Soft part of a wheelchair seat, for users up to 100 kg who may sit for hours and feel pressure badly.

- It is fixed on a flat wooden pan, 393.6 mm long and 385.6 mm wide, with 29 mm corners.
- The pan has 18 mm air holes, six by six, 57 mm apart both ways and centred.
- A stretched cover, 1 mm thick, goes over it and is glued round the pan's edge.
- Pan to seat surface, with the cover: at most 70 mm. When the user stands, the seat hangs down close behind his thighs.
- The chair is over its target mass, so every 100 g counts.
- The front edge mustn't press into the thighs.

500 a year.

I mould the cushion in polyurethane foam. Its rounded edges and tapered sides come out of one simple mould, while cutting them from block would take several operations. It is 59 mm thick, so the seat is 60 mm with its cover. The top edges are rounded to 13 mm all round, which eases the thighs.

The cushion is solid. Six channels across the underside, 35 mm wide, 320 long and 34 deep, would take out about a quarter of the foam. But the 22 mm ribs and the rim would leave about 0.085 m² on the pan, and 981 N on that is 12 kPa. That is too much: common seat foam bears some 5 kPa when squeezed by 40%, and at 12 kPa it is about two thirds flat. Over half of that area would be rim, so the ribs under the sit bones would fare worse still, and the 25 mm of foam above couldn't hide them. The user would sit on hard stripes that he may not feel, and could get pressure sores.

Solid foam rests on 0.151 m², at 6.5 kPa. It takes 2.1 litres more, about 105 g at 50 kg/m³, and the users' skin comes before that. I'd order foam that bears 6 to 7 kPa at 40%, and measure the pressure under users' sit bones on a solid sample before the mould is cut.

The foam must have open cells, so that it breathes through the pan's holes as it is squeezed. The glue goes on the pan alone, and leaves the foam over the holes open. The sides taper 2 degrees, to leave the mould. The outline follows the pan, so the cover runs smoothly onto its edge.

CAD program (build123d, mm):

```python
"""Seat cushion."""

import math
from build123d import *

CLOTH_T = 1
SEAT_L = 396
SEAT_W = 388
SEAT_T = 60
PAN_T = 6


def rounded(corners, origin=(0, 0)):
    """A face through corners (x, y) or (x, y, fillet radius)."""
    points = [Vector(c[0] - origin[0], c[1] - origin[1]) for c in corners]
    runs = []
    for k, (p, c) in enumerate(zip(points, corners)):
        if len(c) < 3 or not c[2]:
            runs.append((p, None, p))
            continue
        a, b = (points[k - 1] - p).normalized(), (points[(k + 1) % len(points)] - p).normalized()
        half = math.acos(a.dot(b)) / 2
        runs.append((p + a * (c[2] / math.tan(half)), p + (a + b).normalized() * (c[2] / math.sin(half) - c[2]), p + b * (c[2] / math.tan(half))))
    return joined(runs)


def joined(runs):
    edges = []
    for (first, middle, last), following in zip(runs, runs[1:] + runs[:1]):
        if middle is not None:
            edges.append(Edge.make_three_point_arc(first, middle, last))
        if (following[0] - last).length > 1e-6:
            edges.append(Edge.make_line(last, following[0]))
    face = Face(Wire(edges))
    return face if face.normal_at().Z > 0 else -face


def oblong(w, h, r=0, at=(0, 0)):
    return rounded([(at[0] + x * w / 2, at[1] + y * h / 2, r) for x, y in ((-1, -1), (1, -1), (1, 1), (-1, 1))])


def seat_skin(inset=0):
    """z = 0 is the top of the pan."""
    with BuildPart() as skin:
        extrude(Pos(Z=-PAN_T) * oblong(SEAT_L - 2 * inset, SEAT_W - 2 * inset, 30 - inset), PAN_T + SEAT_T - inset, taper=2)
        fillet(skin.edges().group_by(Axis.Z)[-1], 14 - inset)
    return skin.part


with BuildPart() as cushion:
    add(seat_skin(CLOTH_T))
    split(bisect_by=Plane.XY)  # solid down to the pan: ribs would press on the sit bones

result = cushion.part
```
